Carries a tilting camera at the end of an electronics tray, inside a tube. Datum: the tilt axis (y, to port); x forward, z up.

- Tray: underside at z = 4.5, front edge at x = −64, screw holes at x = −71, y = ±29.
- Tube: centred on the x axis; bore 106.3 mm as far forward as x = −50, from where it widens to 107.5 mm at x = −48. It slides on from the front over the mount, which must steady the tray. A flange's end comes to x = −47.
- Servo: body x −17 to 6, y −13 to 11, z ±6. Its lugs seat at y = −6, with screws at x = −19.5 and 8.5. Output toward −y.
- Camera cradle: cheeks 3 mm thick, inner faces at y = ±21.5. The port cheek turns on an M3 shoulder screw and has an opening behind the axis, beyond radius 10, with edges 57° above and below the −x direction.
- Tilt ±45°, with a hard stop just beyond; servo peak 0.3 N m.
- Dry air; 40 a year.

One printed piece replaces a ring, two bearing plates and a bracket, which suits a light load and a shape with features in every direction.

The ring is 105.5 mm across and 4 mm thick, with a 1 mm chamfer in front to lead the tube on. Its rear 2 mm steady the tray, 0.4 mm clear of the tube all round; ahead of them the bore widens. The ring ends at x = −48, 1 mm short of the flange. Two lugs reach back under the tray to its screws.

A crossbeam 22 mm high carries two cheeks. The starboard one, 5 mm thick, has an opening for the servo, with 0.3 mm of play round its body. The port one, 6 mm thick, takes a brass insert for the pivot screw. A flat web joins them behind the servo.

A 3 mm peg, 13 mm behind the axis, runs in the cradle's opening and stops it about 5° past each end. At the servo's peak it takes 0.3/0.013 = 23 N, which bends it to about 17 MPa.

The part in build123d (millimetres):

```python
"""Camera mount."""

from build123d import *

INSERT_L = 5
MAIN = dict(od=114.3, id=106.3, seal=107.5, z=172, x=(-139, 225))
SPIGOT_L = 30
DOME_X = 242
TRAY_X = (-125, 178)
TRAY_T = 1.52
TRAY_TOP = 6
TRAY_UNDER = TRAY_TOP - TRAY_T
TRAY_RING_BORE = 90
TRAY_SCREW_IN = 7
TRAY_SCREW_Y = 29
CHEEK_Y = 21.5
CHEEK_T = 3
SERVO_X, SERVO_LUG_X, SERVO_LUG_Y, STOP_R = (-17, 6), (-19.5, 8.5), -6, 13
CAMERA_MOUNT_X, CAMERA_RING_T = MAIN["x"][1] - SPIGOT_L - 1 - DOME_X, 4
UP = (Align.CENTER, Align.CENTER, Align.MIN)
SIDES = (1, -1)


def outline(corners):
    """A sketch through corners (x, y) or (x, y, radius)."""
    with BuildSketch() as sketch:
        area = sum(a[0] * b[1] - a[1] * b[0] for a, b in zip(corners, [*corners[1:], corners[0]]))
        Polygon(*[c[:2] for c in corners][::1 if area > 0 else -1], align=None)
        for x, y, radius in (c for c in corners if len(c) > 2):
            fillet(sketch.vertices().sort_by_distance((x, y, 0))[0], radius)
    return sketch.sketch


def turned(corners):
    """A solid about z from its half section (radius, z)."""
    with BuildPart() as part:
        revolve(Plane.XZ * outline(corners), Axis.Z)
    return part.part


def block(x, y, z, mode=Mode.ADD):
    """A box between two values on each axis."""
    with Locations((min(x), min(y), min(z))):
        Box(abs(x[1] - x[0]), abs(y[1] - y[0]), abs(z[1] - z[0]), align=Align.MIN, mode=mode)


def spot(at, out):
    """Where a hole starts or a screw sits; its z points out of the work."""
    return Location(Plane(at, z_dir=out))


def cut(spots, tool):
    with Locations(*spots):
        add(tool, mode=Mode.SUBTRACT)


def drill(spots, d, depth, seat=None):
    """Plain holes; seat is a counterbore's diameter and depth."""
    mouth = [(seat[0] / 2, 1), (seat[0] / 2, -seat[1]), (d / 2, -seat[1])] if seat else [(d / 2, 1)]
    cut(spots, turned([(0, 1), *mouth, (d / 2, -depth), (0, -depth)]))


def on_face(points, z, out=1):
    return [spot((x, y, z), (0, 0, out)) for x, y in points]


TRAY_POINTS = [(x, s * TRAY_SCREW_Y) for x in (TRAY_X[0] + TRAY_SCREW_IN, TRAY_X[1] - TRAY_SCREW_IN) for s in SIDES]


def inner_ring(x, thickness):
    """A ring across the housing from x on, with a lead-in for the tube that slides over it."""
    with BuildPart() as part:
        with BuildSketch(Plane.YZ.offset(x)):
            Circle(MAIN["id"] / 2 - 0.4)
        extrude(amount=thickness)
        chamfer(part.edges().sort_by(Axis.X)[-1], 1)
        drill([spot((x, 0, 0), (-1, 0, 0))], TRAY_RING_BORE, thickness + 1)
    return part.part


def tray_lugs(ring_x, screw_x):
    """Two lugs that reach aft from a ring to the tray's screws."""
    with BuildPart() as part:
        for s in SIDES:
            block((screw_x - 6, ring_x), (s * (TRAY_SCREW_Y - 4), s * (TRAY_SCREW_Y + 4)), (TRAY_UNDER - 8.5, TRAY_UNDER))
        drill(on_face([(screw_x, s * TRAY_SCREW_Y) for s in SIDES], TRAY_UNDER), 2.3, 9)
    return part.part


PIVOT_SPOT = spot((0, CHEEK_Y - 0.5, 0), (0, 1, 0))

back = CAMERA_MOUNT_X - CAMERA_RING_T
with BuildPart() as part:
    add(inner_ring(back, CAMERA_RING_T))
    block((back, CAMERA_MOUNT_X), (-46, 46), (-11, 11))
    add(tray_lugs(back, TRAY_POINTS[-1][0] - DOME_X))
    for y, thickness, radius in ((SERVO_LUG_Y, 5, 11.5), (CHEEK_Y - 6.5, 6, 9)):
        with BuildSketch(Plane.XZ.offset(-y)):
            Circle(radius)
            Rectangle(-CAMERA_MOUNT_X, 2 * radius, align=(Align.MAX, Align.CENTER))
        extrude(amount=-thickness)
    block((CAMERA_MOUNT_X, -26), (SERVO_LUG_Y + 1, CHEEK_Y - 2), (-2, 2))
    block((SERVO_X[0] - 0.3, SERVO_X[1] + 0.3), (SERVO_LUG_Y - 1, 0), (-6.3, 6.3), Mode.SUBTRACT)
    drill([spot((x, SERVO_LUG_Y, 0), (0, -1, 0)) for x in SERVO_LUG_X], 1.7, 6)
    drill([PIVOT_SPOT], 4, INSERT_L + 1.5)
    with Locations(spot((-STOP_R, CHEEK_Y - 0.5, 0), (0, 1, 0))):  # the hard stop, 5 degrees past each end of the tilt
        Cylinder(1.5, CHEEK_T + 0.5, align=UP)

result = part.part
```
